One flank of an indoor automated vehicle has a service panel. It carries an emergency stop, a charge socket, a battery isolator, a sounder and a radio antenna.

Seen from outside, x from the panel's middle, z from the ground, in mm:
- Side skins, 1.5 mm thick, begin at x = ±165.3. The panel lies flush with them and ends level with their lower edge, z = 55. The deck's underside is at z = 287.
- Frame rails lie directly behind at z = 59 to 79 and 247 to 287, with M4 threads at x = ±152, z = 69 and 279.
- Stop, socket, isolator and sounder need the standard 22.3 mm hole. Their lock nuts are 27 across flats.
- In front, the stop's disc is 60 across; the isolator's knob sweeps 48.
- Behind, the isolator's body is 48 across.
- The antenna has an M18 thread and a 48 mm cap.
- People slap the stop hard, and wipe the panel daily with a damp cloth.

Volume: 40 a year.

The skins' thickness makes this a 1.5 mm sheet, 329.4 x 232 mm, with a 0.6 mm seam to each side skin. I laser cut it from 304 and powder coat it, so it stays free of rust at scratches and cut edges, and stands out from its neighbours.

All units must fit between the rails, in a window from z = 79 to 247. The stop takes the top right, at (116, 226). Its nut clears the upper rail by 5 mm, so a slap lands close to that support instead of in the middle of thin sheet.

The isolator sits at (-19, 194), where its 48 mm body is free of both rails. Its knob keeps 13 mm from the antenna's cap at (-80, 200). The socket is at (90, 150), its centre 46 mm below the edge of the stop's disc, so a charging plug doesn't cover the button. The sounder fills the place at (-80, 140).

Four M4 screws hold the corners.

CAD program (CadQuery, mm):

```python
"""Charge panel, seen from outside: X points right from its middle, and Y up from the ground (the brief's z). Z points outward from the middle of the sheet."""

import cadquery as cq

DECK_Z = 290
DECK_T = 3
SKIN_T = 1.5
SKIN_GAP = 0.6  # between a panel and its neighbour
SKIRT_Z = 55
PANEL_W, PANEL_INSET = 330, 13
SKIN_TOP_Z = 279
SKIN_LOW_Z = 69
CLEAR = {3: 3.4, 4: 4.5, 5: 5.5, 6: 6.6, 8: 9, 10: 11}  # clearance holes
EDGE_BREAK = 0.3  # chamfer round the panel's outline, on both faces
STOP_AT = (116, 226)
BUTTON_HOLE = 22.3
CHARGE_AT = (90, 150)
SOUNDER_AT = (-80, 140)
ANTENNA_AT = (-80, 200)
ISOLATOR_AT = (-19, 194)
FRAME_TOP = DECK_Z - DECK_T
ANTENNA_THREAD = 18
SIDES = (-1, 1)
PANEL_SCREWS = [(s * (PANEL_W / 2 - PANEL_INSET), z) for s in SIDES for z in (SKIN_TOP_Z, SKIN_LOW_Z)]


result = (
    cq.Workplane("XY", origin=(0, (SKIRT_Z + FRAME_TOP) / 2, 0))
    .box(PANEL_W - SKIN_GAP, FRAME_TOP - SKIRT_Z, SKIN_T)
    .edges("|Z")
    .fillet(1)
    .faces("|Z")
    .edges()
    .chamfer(EDGE_BREAK)
    .faces(">Z")
    .workplane(origin=(0, 0, 0))
    .pushPoints([STOP_AT, CHARGE_AT, SOUNDER_AT, ISOLATOR_AT])
    .hole(BUTTON_HOLE)
    .pushPoints([ANTENNA_AT])
    .hole(ANTENNA_THREAD + 0.5)
    .pushPoints(PANEL_SCREWS)
    .hole(CLEAR[4])
)
```
